The coloured skin of a floor tom covers a plywood shell 402 mm in diameter and 404 mm deep, in red sparkle. A drumhead ring with a 406.4 mm bore slides down over it at the top. In transport the drum stands on its lower end, which scuffs. Angles run from the front, heights from the lower end. Posts of 6.7 mm pass through at 57.5, 87.5, 316.5 and 346.5 mm, at 22.5 degrees and every 45 degrees on; and at 79.5 and 127.5 mm, at -52.5, 52.5 and 180 degrees. A 7.1 mm tube passes at 0 degrees, 205 mm up. The fittings over these holes are at least 13.5 mm wide. It meets sweat, spilt drinks and stick knocks. Yearly need: 5,000.

Sparkle acetate sheet, 0.5 mm thick, brings the colour with it and needs no painting. It is laser-cut flat with all 39 holes, rolled warm and glued on, so there is no large die to pay for at 5,000 a year.

The skin is 388 mm wide and leaves 8 mm of bare wood at each end. The drum then stands on wood, and no plastic edge is there to be scuffed or lifted.

The end laps 15 mm over the start and is cemented down. The lap is at 135 degrees, at the back and midway between two rows of fittings, so no hole falls in it. Even there the outside radius is about 202.1 mm, and the head's ring keeps 1.1 mm of room.

The holes are 9 mm. That gives 1.15 mm all round a post for errors in winding, and the fittings still hide them.

The model, in CadQuery:

```python
"""Wrap. The front is toward -Y. SEAM_ANGLE runs from +X, so its 45 degrees are 135 from the front."""

from math import atan, cos, degrees, radians, sin, sqrt
import cadquery as cq

DRUM_R, DEPTH = 201.5, 404
WRAP_T, BARE = 0.5, 8  # red sparkle sheet; it leaves the wood bare at both ends
WRAP_HOLE = 9  # wider than the holes under it, and covered by the fittings
WALL = 5
SHELL_R = DRUM_R - WRAP_T
SEAM_ANGLE, LAP, LAP_R, LAP_GLUE = 45, 15, 150, 0.06  # the wrap's end curves over its start in a cemented lap between two rear lugs
LAP_RUN = sqrt((DRUM_R + LAP_GLUE - LAP_R) ** 2 - (SHELL_R - LAP_R) ** 2)  # straight, where it lifts off the shell
LAP_CREST = degrees(atan(LAP_RUN / (SHELL_R - LAP_R)))
WRAP_TURN, LAP_TURN = 360 + degrees(LAP / 2 / DRUM_R) - LAP_CREST, LAP_CREST + degrees(LAP / 2 / LAP_R)
VENT_Z = 205
LUGS, LUG_INSET = 8, 52
LUG_ANGLES = [360 / LUGS * (k + 0.5) for k in range(LUGS)]
LUG_POSTS = ((-5.5, 6), (-35.5, 13))  # each post's place, and the height that its cored hole reaches
BRACKET_Z, BRACKET_ANGLE = 103.5, 52.5
BRACKET_POSTS = ((-24, 10.5), (24, 10.5))
LEGS = [(-BRACKET_ANGLE, 0, -45, 33), (BRACKET_ANGLE, 180, 47, -13), (180, 0, 180, 0)]


def polar(r, angle, center=(0, 0)):
    return center[0] + r * cos(radians(angle)), center[1] + r * sin(radians(angle))


def drills(angle, heights):
    """Radial drills through the wrap, so many degrees from the front."""
    return (
        cq.Workplane("XZ", origin=(0, -(DRUM_R - 2 * WALL), 0))
        .pushPoints([(0, z) for z in heights])
        .circle(WRAP_HOLE / 2)
        .extrude(4 * WALL)
        .rotate((0, 0, 0), (0, 0, 1), angle)
    )


# The sheet runs clockwise from the seam, then straight, then over its own start
RUN_ANGLE = SEAM_ANGLE - WRAP_TURN
TURN_MID = SEAM_ANGLE - WRAP_TURN / 2
LAP_MID, LAP_END = RUN_ANGLE - LAP_TURN / 2, RUN_ANGLE - LAP_TURN
LAP_CENTER = polar(LAP_RUN, RUN_ANGLE - 90, polar(SHELL_R - LAP_R, RUN_ANGLE))

wrap = (
    cq.Workplane("XY", origin=(0, 0, BARE))
    .moveTo(*polar(DRUM_R, SEAM_ANGLE))
    .threePointArc(polar(DRUM_R, TURN_MID), polar(DRUM_R, RUN_ANGLE))
    .lineTo(*polar(LAP_R + WRAP_T, RUN_ANGLE, LAP_CENTER))
    .threePointArc(polar(LAP_R + WRAP_T, LAP_MID, LAP_CENTER), polar(LAP_R + WRAP_T, LAP_END, LAP_CENTER))
    .lineTo(*polar(LAP_R, LAP_END, LAP_CENTER))
    .threePointArc(polar(LAP_R, LAP_MID, LAP_CENTER), polar(LAP_R, RUN_ANGLE, LAP_CENTER))
    .lineTo(*polar(SHELL_R, RUN_ANGLE))
    .threePointArc(polar(SHELL_R, TURN_MID), polar(SHELL_R, SEAM_ANGLE))
    .close()
    .extrude(DEPTH - 2 * BARE)
)

# The lower lugs are turned over, so their posts mirror the upper ones
lug_heights = [DEPTH - LUG_INSET + y for y, _ in LUG_POSTS] + [LUG_INSET - y for y, _ in LUG_POSTS]
for angle in LUG_ANGLES:
    wrap = wrap.cut(drills(angle, lug_heights))

for angle, *_ in LEGS:
    wrap = wrap.cut(drills(angle, [BRACKET_Z + y for y, _ in BRACKET_POSTS]))

wrap = wrap.cut(drills(0, [VENT_Z]))

result = wrap
```
